Each rear wheel of a loft robot has its gearmotor in a closed housing; one piece should serve both sides, 100 a year. From the axle at the outer wall (x outward, y toward the body), the motor lies along x, centred at y −7: 37 mm across, 52.8 mm long, with a 12 × 6 mm boss round the shaft and six M3 threads, 5 mm deep, on a 31 mm circle, the first 30° from the y axis. A 2.4 mm thick thermal switch sits on its 33 mm can, on the body's side. The body's face is at y 22. From it stand 6 mm dowels, 6.5 mm long, at x −35 and −7, and M3 screws enter it at x −44 and −14, z ±17, their heads leaning 25° up or down. The motor's lead enters at x −48.5. A screwed cap closes the inner end, which must lie before x −60. The wheel puts 75 N on the axle at x 23.5, and the motor may reach 85 °C.

At 85 °C PETG would soften, so I print this in ASA. It stands on its outer wall, which keeps the motor's seat flat and its room round.

The room is 37.6 mm across and 58.8 mm deep with the wall, which leaves 2 mm behind the motor. The wall is 4 mm, so an M3 × 8 screw gets 4 mm of thread. A groove clears the thermal switch, and an open window beside the motor takes its plug and leads to an 8 × 18.5 mm port.

The dowels carry the wheel. The outer one sees 75 × 58.5/28 = 157 N, 4 MPa on 6 × 6.5 mm of plastic. It has a 6.1 mm round hole, and the inner one a 7.5 × 6.1 mm slot that forgives spacing. The M3 screws sit in slanting slots, 6.2 mm wide, open to the outside for a straight driver. The slots are alike above and below, so the housing turns over for the other side.

The part in build123d (millimetres):

```python
"""Rear motor housing."""

import functools
import math
from build123d import *

WHEELBASE = 202
HULL, HULL_H, EDGE = 158, 50, 3
HALF, TOP = HULL / 2, HULL_H / 2
PLAY, SLIDE = 0.2, 0.4  # between printed faces that push together, and that slide a long way
WALL, LEAD_IN = 2.4, 0.4
M3_CLEAR = 3.4
INSERT_D = 4
INSERT_HOLE = 6.2
DRILL_POINT = 0.3  # its length over the drill's diameter
TIE_XS, TIE_Z = (35, 65), 17  # the screws that tie the motor housings to the hull, above and below
TIE_ANGLE = 25
TIE_GRIP = 6
DOWEL_XS = (44, 72)
DOWEL_HOLE = 7
DOWEL_FREE = 6.1
DOWEL_SLOT = 7.5
LEAD_X = 30.5
LEAD_PORT = (8, 18.5)
NOSE_WAIST, FILM_T = 39.4, 0.1  # with HALF and SLIDE they set the housing's length along the axle
HOUSING_W = HALF - NOSE_WAIST / 2 - SLIDE - FILM_T
HOUSING_BACK, HOUSING_FRONT, HOUSING_TIP = WHEELBASE / 2 - HALF, -31, 22
HOUSING_BEVEL, MOTOR_WALL = 4, 4
SLOT_W, SLOT_WALL, SLOT_CLEAR = 6.2, 6, 3.4  # takes an ISO 7092 M3 washer
CAP_SCREWS = [(-24.5, 15), (14, -15)]
GEARBOX_D = 37
CAN_D = 33
MOTOR_OFFSET = 7
MOTOR_CIRCLE = 31
MOTOR_BOSS_D = 12
MOTOR_ROOM = GEARBOX_D + 0.6
PLUG_ROOM = 11
CUT_OUT_X, CUT_OUT_SIZE = -29, (13.5, 2.4, 5.4)  # thermal cut-out on the can
MOTOR_SCREWS = [(-MOTOR_OFFSET + MOTOR_CIRCLE / 2 * math.cos(a), MOTOR_CIRCLE / 2 * math.sin(a)) for a in (math.radians(30 + 60 * k) for k in range(6))]
ADD = Mode.ADD
CUT = Mode.SUBTRACT
X, Y, Z = Vector(1, 0, 0), Vector(0, 1, 0), Vector(0, 0, 1)
BASE = (Align.CENTER, Align.CENTER, Align.MIN)


def block(xs, ys, zs, mode=ADD):
    """A box between two values on each axis."""
    with Locations(tuple(sum(v) / 2 for v in (xs, ys, zs))):
        Box(*(abs(b - a) for a, b in (xs, ys, zs)), mode=mode)


def rod(points, along, d, length, mode=ADD):
    """Cylinders that start at the points."""
    with Locations(*(Plane(p, z_dir=along) for p in points)):
        Cylinder(d / 2, length, align=BASE, mode=mode)


def bore(points, along, d, depth):
    rod(points, along, d, depth, CUT)


def lead_in(point, along, d):
    """The chamfer at the mouth of a bore."""
    with Locations(Plane(point, z_dir=along)):
        Cone(d / 2 + LEAD_IN, d / 2 - LEAD_IN, 2 * LEAD_IN, align=BASE, mode=CUT)


def drilled(points, along, d, depth):
    """Blind holes that end in the drill's point."""
    bore(points, along, d, depth)
    with Locations(*(Plane(Vector(p) + along * depth, z_dir=along) for p in points)):
        Cone(d / 2, 0, DRILL_POINT * d, align=BASE, mode=CUT)


def outline(plane, points, radius=0):
    with BuildSketch(plane) as sketch:
        Polygon(*points, align=None)
        if radius:
            fillet(sketch.vertices(), radius)
    return sketch.sketch


def prism(axis, points, span, mode=ADD, radius=0):
    """An outline in (y, z), (x, z) or (x, y), extruded along the third axis."""
    start, end = sorted(span)
    plane, way = {"x": (Plane.YZ.offset(start), X), "y": (Plane.XZ.offset(-start), Y), "z": (Plane.XY.offset(start), Z)}[axis]
    extrude(outline(plane, points, radius), end - start, dir=way, mode=mode)


def both(size):
    return -size, size


def oblong(w, h, u=0, v=0):
    return [(u - w / 2, v - h / 2), (u + w / 2, v - h / 2), (u + w / 2, v + h / 2), (u - w / 2, v + h / 2)]


def folded(points):
    """The upper half of an outline, and its mirror image."""
    return [*points, *((u, -v) for u, v in reversed(points))]


def housing_outline(grow=0):
    """A motor housing's side, in (y, z)."""
    return folded([(HOUSING_BACK, TOP + grow), (HOUSING_FRONT + HOUSING_BEVEL - grow / 2, HOUSING_TIP + grow), (HOUSING_FRONT - grow, HOUSING_TIP - HOUSING_BEVEL + grow / 2)])


def tie_way(sy, sz):
    """From a housing screw's tip to its head."""
    return Vector(0, sy * math.cos(math.radians(TIE_ANGLE)), sz * math.sin(math.radians(TIE_ANGLE)))


def housing_section(span, end):
    """The tapered body of a motor housing, chamfered along its top and bottom at one end."""
    with BuildPart() as body:
        prism("x", housing_outline(), span)
        chamfer([e for e in body.faces().sort_by(Axis.X)[end].edges() if abs(e.center().Z) > HOUSING_TIP], EDGE)
    return body.part


@functools.cache
def motor_housing():
    with BuildPart() as housing:
        add(housing_section((-HOUSING_W, 0), -1))
        # Room for the gearmotor, seat for its boss, and ways for its lead and its thermal cut-out
        bore([(-MOTOR_WALL, -MOTOR_OFFSET, 0)], -X, MOTOR_ROOM, HOUSING_W)
        bore([(-MOTOR_WALL, 0, 0)], X, MOTOR_BOSS_D + PLAY, MOTOR_WALL)
        lead_in((-HOUSING_W, -MOTOR_OFFSET, 0), X, MOTOR_ROOM)
        lead_in((-MOTOR_WALL, 0, 0), X, MOTOR_BOSS_D + PLAY)
        bore([(0, y, z) for y, z in MOTOR_SCREWS], -X, M3_CLEAR, MOTOR_WALL)
        block((-HOUSING_W, LEAD_X + LEAD_PORT[0] / 2 - HALF), (0, HOUSING_BACK - WALL), both(PLUG_ROOM), CUT)
        prism("y", oblong(*LEAD_PORT, LEAD_X - HALF), (HOUSING_BACK - WALL, HOUSING_BACK), CUT, 2)
        block((-HOUSING_W, CUT_OUT_X + 1), (0, CAN_D / 2 - MOTOR_OFFSET + CUT_OUT_SIZE[1] + SLIDE), both(CUT_OUT_SIZE[2] / 2 + SLIDE), CUT)
        # A slot and a hole for the dowels
        (slot, hole), d = (x - HALF for x in DOWEL_XS), DOWEL_FREE
        with BuildSketch(Plane.XZ.offset(-HOUSING_BACK)):
            with Locations((slot, 0)):
                SlotOverall(DOWEL_SLOT, d)
        extrude(amount=DOWEL_HOLE, mode=CUT)
        chamfer([e for e in housing.edges(Select.LAST) if e.center().Y > HOUSING_BACK - PLAY], LEAD_IN)
        drilled([(hole, HOUSING_BACK, 0)], -Y, d, DOWEL_HOLE)
        lead_in((hole, HOUSING_BACK, 0), -Y, d)
        # Screw slots in both faces: turned over, the housing serves the other side
        for s in (-1, 1):
            out = tie_way(-1, s)
            seat, side, mouth = Vector(0, HOUSING_BACK, s * TIE_Z) + out * TIE_GRIP, Vector(0, s * out.Z, -s * out.Y) * SLOT_CLEAR, HOUSING_BACK - SLOT_WALL
            roof, floor = seat + side, seat - side
            lip, ramp = roof + out * ((mouth - roof.Y) / out.Y), floor + out * TOP
            for x in TIE_XS:
                prism("x", [*((v.Y, v.Z) for v in (ramp, floor, roof, lip)), (mouth, ramp.Z)], [x - HALF + v for v in both(SLOT_W / 2)], CUT)
                bore([seat + X * (x - HALF)], -out, M3_CLEAR, 2 * TIE_GRIP)
    return housing.part


with BuildPart() as housing:
    add(motor_housing())
    bore([(-HOUSING_W, y, z) for y, z in CAP_SCREWS], X, INSERT_D, INSERT_HOLE)

result = housing.part
```
